This plate closes the hub of a six-armed spraying drone from above, 42 mm over a matching floor; 1,000 are needed a year. From the hub's centre, each arm has two support blocks, at 80 and 138 mm, each with M4 screws 21.5 mm to either side of the arm's line. Midway between arms, side panels have 12 x 2 mm tabs at 137 mm, 28 mm either side. A hexagonal cover is held by six M3 screws at 90 mm radius, midway between arms; its seal bears 67 to 72 mm from the centre, measured to the flats. A hexagonal circuit board, 58 mm from centre to flats, must lift out through the plate. Cover and board both have their flats toward the arms. At one rotor's peak thrust the outer block pushes up with 1.26 kN and the inner pulls down with 1.14 kN, shared equally with the floor. Spray mist and washing reach it.

Everything here is a flat pattern, so I laser-cut it from 2 mm 6061-T6 and anodise it.

The opening is a hexagon 62 mm from centre to flats. The board passes with 4 mm a side, and 5 mm of plate remains inside the seal. The outline has twelve sides, 142 mm out at the arms and 141 mm at the panels. That leaves 2.8 mm outside the tab slots, which have 0.4 mm of play.

Thickness follows from the blocks. Half of 1.26 kN over the free 50 mm between them bends the plate with 630 N x 25 mm = 15.8 N m. About 100 mm of width at 2 mm gives 240 MPa, roughly the alloy's yield; 1.5 mm would give over 400. Since this is a rare peak, I keep 2 mm for its weight and ask for a proof load on the first hub.

The cover's screws get clinch nuts in 4.2 mm holes, because 2 mm is too thin for a lasting M3 thread.

The model, in build123d:

```python
"""Top plate."""

import math
from build123d import *

def sin(angle):
    return math.sin(math.radians(angle))


def cos(angle):
    return math.cos(math.radians(angle))


def tan(angle):
    return math.tan(math.radians(angle))


def circle_of(radius, count, first=0):
    """Points evenly spaced on a circle."""
    return [(radius * cos(first + 360 * k / count), radius * sin(first + 360 * k / count)) for k in range(count)]


ARM_COUNT = 6
PLATE_T = 2
HUB_FACE, HUB_EDGE, HUB_CORNER = 142, 141, 6  # the plates' edges at the arms and at the panels
HUB_OPENING, OPENING_CORNER, PLATE_HOLE = 62, 10, 4.3  # over the board; for the clamps' screws
PANEL_R = 138
PANEL_T = 2
PANEL_PLAY = 0.4
TAB_W, TAB_X = 12, 28
CLAMP_T = 8
CLAMP_SCREW_Y = 21.5
CLAMP_R = (80, HUB_FACE - CLAMP_T / 2)
CANOPY_SCREW_R = 90
CANOPY_SCREWS = circle_of(CANOPY_SCREW_R, 6, 30)
CLINCH_HOLE = 4.2


def outline(points):
    """A face through (x, y) corners; a third number rounds that corner."""
    spots, runs = [Vector(*p[:2]) for p in points], []
    for k, p in enumerate(points):
        here, radius = spots[k], p[2] if len(p) > 2 else 0
        back, on = (spots[k - 1] - here).normalized(), (spots[(k + 1) % len(spots)] - here).normalized()
        half = back.get_angle(on) / 2
        leg = radius / tan(half)
        runs.append((here + back * leg, here + (back + on).normalized() * (radius / sin(half) - radius), here + on * leg) if radius else (here,))
    edges = []
    for run, following in zip(runs, runs[1:] + runs[:1]):
        if len(run) == 3:
            edges.append(Edge.make_three_point_arc(*run))
        if (following[0] - run[-1]).length > 1e-6:
            edges.append(Edge.make_line(run[-1], following[0]))
    face = Face(Wire(edges))
    return face if face.normal_at().Z > 0 else -face


def regular(sides, flats, corner=0):
    """A regular polygon with a flat toward +x and round corners."""
    return outline([(*p, corner) for p in circle_of(flats / 2 / cos(180 / sides), sides, 180 / sides)])


def hub_plate():
    """The outline and the holes that both hub plates have."""
    corner = (HUB_EDGE - HUB_FACE * cos(30)) / sin(30)
    with BuildSketch() as plate:
        Polygon(*[tuple(Vector(HUB_FACE, y).rotate(Axis.Z, 60 * k))[:2] for k in range(ARM_COUNT) for y in (-corner, corner)], align=None)
        fillet(plate.vertices(), HUB_CORNER)
        with PolarLocations(0, ARM_COUNT), Locations(*[(r, side * CLAMP_SCREW_Y) for r in CLAMP_R for side in (-1, 1)]):
            Circle(PLATE_HOLE / 2, mode=Mode.SUBTRACT)
        with PolarLocations(PANEL_R - PANEL_T / 2, ARM_COUNT, 30), Locations((0, -TAB_X), (0, TAB_X)):
            Rectangle(PANEL_T + PANEL_PLAY, TAB_W + PANEL_PLAY, mode=Mode.SUBTRACT)
    return plate.sketch


with BuildPart() as plate:
    with BuildSketch():
        add(hub_plate())
        add(regular(6, 2 * HUB_OPENING, OPENING_CORNER), mode=Mode.SUBTRACT)
        with Locations(*CANOPY_SCREWS):
            Circle(CLINCH_HOLE / 2, mode=Mode.SUBTRACT)
    extrude(amount=PLATE_T)

result = plate.part
```
